A waitress figure stands with her hands joined in front, and this is her right arm, 150 a year, fixed at shoulder and hand. Measured from the floor and the figure's middle, the shoulder is a steel fork 158 mm to the right with its legs 70 mm apart front to back, holes for M5 screws 165 mm to the right at 1,112 and 1,136 mm in each leg, and its roof at 1,153 mm; the hand rests on the back of the left hand, with its middle 749 mm up, 191 mm ahead and 10 mm left of centre. Guests may tug the hand forward with 150 N, and the arm is wiped daily.

The arm is a closed, curved, hollow shape about 450 mm tall. Rotomoulding makes that in one piece from a simple tool, which suits 150 a year; two formed halves would leave a seam along the arm for guests to see and feel. The 3 mm wall is polyamide 12, which can be rotomoulded, stands wiping and takes paint over a primer. PVC takes paint and wiping too, but the PVC that can be rotomoulded is a soft, plasticised one.

The upper arm is an oval 64 mm wide and 68 mm deep. With the 1 mm flanges of the rivet nuts front and back it fills the 70 mm fork. The top ends at 1,151 mm, 2 mm under the fork's roof, with a 6 mm rounded edge.

A 150 N tug, 375 mm below the screws, makes 56 N m. That bends the upper arm to about 6 MPa. Four 7 mm holes take M5 rivet nuts, since a 3 mm plastic wall cannot hold a thread. The hand is also 175 mm to the side of the screws, so the tug twists the arm with 26 N m. Together these load each nut with about 440 N in shear, or 21 MPa on the edge of its hole. Soft PVC breaks at 10 to 20 MPa, so an arm of it would give way at its screws. Polyamide 12 yields at about 40 MPa, nearly twice the stress at the holes. Towards the hand the section flattens, so that it lies on the other hand. It is glued there, and polyamide 12 is hard to glue, so that patch is kept free of paint, sanded and joined with a two-part epoxy.

The model, in CadQuery:

```python
"""Right arm."""

import math
import cadquery as cq

WALL = 3  # rotomoulded polyamide 12
ARM_X, ARM_TOP, ARM_EDGE, ARM_SECTION = 165, 1151, 6, (32, 34)
RIGHT_ARM_ROWS = ((-ARM_X, 0, 1170, *ARM_SECTION), (-ARM_X, 0, 1090, *ARM_SECTION), (-162, -4, 1000, 35, 37), (-159, -16, 918, 38, 37), (-149, -50, 877, 38, 35),
                  (-106, -108, 845, 33, 30), (-61, -148, 810, 32, 24), (-25, -174, 779, 41, 19), (10, -191, 749, 46, 17), (37, -199, 724, 40, 14),
                  (52, -201, 709, 24, 10), (57, -201, 704, 6, 4))
ARM_SCREWS = (1112, 1136)
ARM_NUT_D = 7
FAR = 700


def smooth(rows, count):
    """Rows at even steps, on curves that pass through the given ones without overshooting."""
    steps = [math.dist(a, b) for a, b in zip(rows, rows[1:])]
    rates = [[(v - u) / h for u, v in zip(a, b)] for a, b, h in zip(rows, rows[1:], steps)]
    slopes = [rates[0], *([2 * p * q / (p + q) if p * q > 0 else 0 for p, q in zip(a, b)] for a, b in zip(rates, rates[1:])), rates[-1]]
    out = []
    for i in range(count):
        s, k = i * sum(steps) / (count - 1), 0
        while k < len(steps) - 1 and s > steps[k]:
            s, k = s - steps[k], k + 1
        t, h = s / steps[k], steps[k]
        out.append([(1 + 2 * t) * (1 - t) ** 2 * a + t * (1 - t) ** 2 * h * p + t * t * (3 - 2 * t) * b + t * t * (t - 1) * h * q
                    for a, b, p, q in zip(rows[k], rows[k + 1], slopes[k], slopes[k + 1])])
    return out


def closed_curve(points):
    """A spline round a ring of points, as even at its start as anywhere else."""
    start = ((points[1] - points[-1]) * 8 - (points[2] - points[-2])) * (1 / 12)
    edge = cq.Edge.makeSpline([*points, points[0]], tangents=[start, start], parameters=list(range(len(points) + 1)), scale=False)
    return cq.Wire.assembleEdges([edge])


def skin(rings, inset):
    """A solid lofted through closed rings of points, each point set in by inset, square to the surface."""
    wires, n = [], len(rings[0])
    for k, ring in enumerate(rings):
        before, after = rings[max(k - 1, 0)], rings[min(k + 1, len(rings) - 1)]
        rounds = [ring[(i + 1) % n] - ring[i - 1] for i in range(n)]
        moves = [way.cross(b - a).normalized() * inset for way, a, b in zip(rounds, before, after)]
        if k in (0, len(rings) - 1):  # these rings stay flat
            axis = (ring[n // 4] - ring[0]).cross(ring[n // 2] - ring[0]).normalized()
            mean = sum(m.dot(axis) for m in moves) / n
            moves = [m + axis * (mean - m.dot(axis)) for m in moves]
        wires.append(closed_curve([p - m for p, m in zip(ring, moves)]))
    return cq.Solid.makeLoft(wires)


def limb(rows, inset=0, count=48, facing=(0, 1, 0), n=16):
    """Ellipses lofted along a bent middle line, each square to it."""
    rows = smooth(rows, count)
    line = [cq.Vector(*row[:3]) for row in rows]
    ways = [line[min(k + 1, count - 1)] - line[max(k - 1, 0)] for k in range(count)]
    planes = [cq.Plane(origin=p, xDir=way.cross(cq.Vector(*facing)), normal=way) for p, way in zip(line, ways)]
    turns = [math.tau * (i + 2) / n for i in range(n)]
    return skin([[plane.toWorldCoords((row[3] * math.cos(t), row[4] * math.sin(t), 0)) for t in turns] for plane, row in zip(planes, rows)], inset)


def arm_body(rows, inset=0):
    room = cq.Workplane("XY").box(2 * FAR, 2 * FAR, ARM_TOP - inset, centered=(True, True, False))
    return (
        cq.Workplane(obj=limb(rows, inset))
        .intersect(room)
        .faces(">Z")
        .edges()
        .fillet(ARM_EDGE - inset)
    )


def right_arm_body(inset=0):
    return arm_body(RIGHT_ARM_ROWS, inset)


def arm_holes(side, way):
    """Screw holes through the wall on one face of the arm, from 1 outside it."""
    return (
        cq.Workplane("XZ", origin=(side * ARM_X, way * (ARM_SECTION[1] + 1), 0))
        .pushPoints([(0, z) for z in ARM_SCREWS])
        .circle(ARM_NUT_D / 2)
        .extrude(way * (WALL + 2))
    )


side = -1

result = (
    right_arm_body()
    .cut(right_arm_body(WALL))
    .cut(arm_holes(side, -1))
    .cut(arm_holes(side, 1))
)
```
